- Ties one leg of a vehicle stand to the central column, so that the leg can't spread.
- Datum: axis of the inner M12 bolt.
- The outer M12 bolt is parallel to it, 176.9 mm outboard and 10.3 mm lower.
- Inner end: between two cheeks 8.4 mm apart; the column's surface is 26.6 mm inboard of the datum.
- Outer end: inside a channel leg that leans 31.3° from upright, foot outward. The inner face of the leg's back is 21.2 mm from the outer bolt's axis. Spacers fill the leg on both sides.
- Load: 30.8 kN of tension.
- 9,000 a year, for damp and salted workshops.

Pure tension between two bolts asks for a flat bar. This one is S355, 30 × 7.94 mm, blanked and pierced in a die. Across a 12.4 mm hole it keeps 17.6 × 7.94 = 140 mm², which gives 220 MPa. In 4.76 mm plate the same section would see 367 MPa and yield. The thickness also fills the gap between the cheeks to within 0.46 mm.

The holes are 177.2 mm apart, and each end runs 20 mm past its bolt. That leaves 13.8 mm of steel beyond the hole, and clears the column by 6.6 mm.

The ends are round because the leg slopes across the outer one. A square corner would reach 25 mm toward the leg's back, where there is only 21.2 mm. The round end clears it by 2 mm.

The part in CadQuery (millimetres):

```python
"""Brace."""

from math import cos, hypot, radians, sin
import cadquery as cq

BOLT_HOLE = 12.4
PIVOT_R, PIVOT_Z, SPLAY = 73, 323, 31.3
LEG_HOLES = 300
EAR_BOLT_R = 52
EAR_Z = 77
BRACE_W, BRACE_T = 30, 7.94
BRACE_END = 20  # past each bolt
KNEE_R = PIVOT_R + LEG_HOLES * sin(radians(SPLAY))
KNEE_Z = PIVOT_Z - LEG_HOLES * cos(radians(SPLAY))
BRACE_L = hypot(KNEE_R - EAR_BOLT_R, KNEE_Z - EAR_Z)

result = (
    cq.Workplane("XY")
    .moveTo(BRACE_L / 2, 0)
    .slot2D(BRACE_L + 2 * BRACE_END, BRACE_W)  # round ends
    .extrude(BRACE_T)
    .faces(">Z")
    .workplane(origin=(0, 0, 0))
    .pushPoints([(0, 0), (BRACE_L, 0)])
    .hole(BOLT_HOLE)
)
```
